A two-link robot arm turns about a shoulder shaft on top of a column. A toothed pulley that stands still on the column drives the elbow through a belt, and the shaft's bearings need a housing in the same place.

Heights are from the floor of the recess in the column's cap.

- Recess: 60 mm across, 10 mm deep. Four M4 screws come up through its floor on a 24.5 mm radius, at 0, 60, 120 and 180°.
- Bearings: two 25 × 37 × 7 mm. The lower begins at 0, the upper ends at 28.5 mm.
- Belt: 5 mm GT pitch, 12 mm wide, middle at 24.3 mm; 42 teeth. It is put on from above.
- The arm turns round it in a pocket of 37.2 mm radius, with a hub 31 mm up.
- Belt pull: 330 N, at peak 840 N. Tilting moment: 8 Nm.
- 300 a year.

Belt and bearings want the same space, so one piece does both jobs: teeth outside, bearing seats inside. That puts the upper bearing within the belt's width, where the pull acts. It is turned from 6061, with the belt grooves milled.

Each seat is bored to 36.99 mm from its own end, against a land 34 mm across and 14.5 mm long. The bearings then stand 21.5 mm apart, and 8 Nm loads each with about 370 N.

A 59.85 mm spigot centres the piece in its recess. The four threads are 9.5 mm deep and keep 4 mm of metal to the bearing seat. At peak the belt turns it with 840 N × 33.4 mm = 28 Nm, or 290 N per screw, which friction under the screws can hold.

The toothed face is 12.4 mm wide. A 69 mm flange below carries the belt's edge. There is none above, only a 0.8 mm chamfer, so the belt slides on. The top stays 0.5 mm below the hub.

The model, in CadQuery:

```python
"""Shoulder pulley."""

import math
import cadquery as cq

WIDE_FIT = 0.15
GRIP = 0.01  # a seat is bored this much under the outer ring that is pressed into it
ELBOW_PITCH = 5  # 5GT from shoulder to elbow
CORD = 0.57
GROOVE_DEEP, GROOVE_R, TIP_R, FLANK = 0.385, 0.285, 0.085, 16  # the GT groove in pitches, and the flare of its flanks
SHOULDER_TEETH = 42
ELBOW_FACE = 12.4
ELBOW_BELT_Z = 7.1
SHOULDER_PULLEY_Z = -11
SHOULDER_BEARINGS = (0, 21.5)  # the undersides of two 6805 in the shoulder pulley
PITCH = {4: 0.7}


def polar(r, angle):
    return r * math.cos(math.radians(angle)), r * math.sin(math.radians(angle))


SHOULDER_PULLEY_SCREWS = [polar(24.5, a) for a in (0, 60, 120, 180)]


def turned(*points):
    """A revolve about Z through (radius, z)."""
    return cq.Workplane("XZ").polyline(points).close().revolve(360, (0, 0, 0), (0, 1, 0))


def core(m):
    return round((m - PITCH[m]) * 20) / 20


def tapped(m, depth, places):
    """A blind thread, drilled 1.5 pitches deeper."""
    r, deep = core(m) / 2, depth + 1.5 * PITCH[m] + 0.05
    drill = turned((0, 0), (m / 2, 0), (m / 2, depth), (r, depth), (r, deep),
                   (0, deep + r / math.tan(math.radians(70)))).val()
    return cq.Workplane("XY").pushPoints(places).eachpoint(lambda at: drill.moved(at))


def pitch_r(teeth, pitch):
    return teeth * pitch / 2 / math.pi


def tip_d(teeth, pitch):
    return round(2 * (pitch_r(teeth, pitch) - CORD), 2)


def groove(teeth, pitch):
    """One GT groove on +X: a round root, flared flanks and rounded tips."""
    r, half, lean = tip_d(teeth, pitch) / 2, 0.44 * pitch, math.radians(FLANK)
    land = math.sqrt(r ** 2 - (0.38 * pitch) ** 2) + 0.01
    apex = r - pitch * (GROOVE_DEEP - GROOVE_R + GROOVE_R / math.sin(lean))
    mouth = (land - apex) * math.tan(lean)
    tips = cq.selectors.BoxSelector((land - 0.1, -mouth - 0.1, -1), (land + 0.1, mouth + 0.1, 1))
    return (
        cq.Sketch()
        .polygon([(r + 1, half), (land, half), (land, mouth), (apex, 0),
                  (land, -mouth), (land, -half), (r + 1, -half), (r + 1, half)])
        .vertices(tips).fillet(TIP_R * pitch)
        .reset()
        .vertices("<X").fillet(GROOVE_R * pitch)
        .reset()
    )


def grooves(teeth, z0, z1, pitch):
    one = cq.Workplane("XY", origin=(0, 0, z0)).placeSketch(groove(teeth, pitch)).extrude(z1 - z0).val()
    return cq.Workplane("XY").polarArray(0, 0, 360, teeth).eachpoint(lambda at: one.moved(at))


low, tip = ELBOW_BELT_Z - SHOULDER_PULLEY_Z, tip_d(SHOULDER_TEETH, ELBOW_PITCH) / 2
top, seat, high = low + ELBOW_FACE, (37 - GRIP) / 2, SHOULDER_BEARINGS[1]
hub, flange = (60 - WIDE_FIT) / 2, 69 / 2

result = (
    turned(
        (seat + 0.5, 0), (hub - 0.5, 0), (hub, 0.5), (hub, low - 2),
        (flange - 0.3, low - 2), (flange, low - 1.7), (flange, low),
        (tip, low), (tip, top - 0.8), (tip - 0.8, top),
        (seat + 0.5, top), (seat, top - 0.5), (seat, high),
        (17, high), (17, 7), (seat, 7), (seat, 0.5),
    )
    .cut(grooves(SHOULDER_TEETH, low, top, ELBOW_PITCH))
    .cut(tapped(4, 9.5, SHOULDER_PULLEY_SCREWS))
)
```
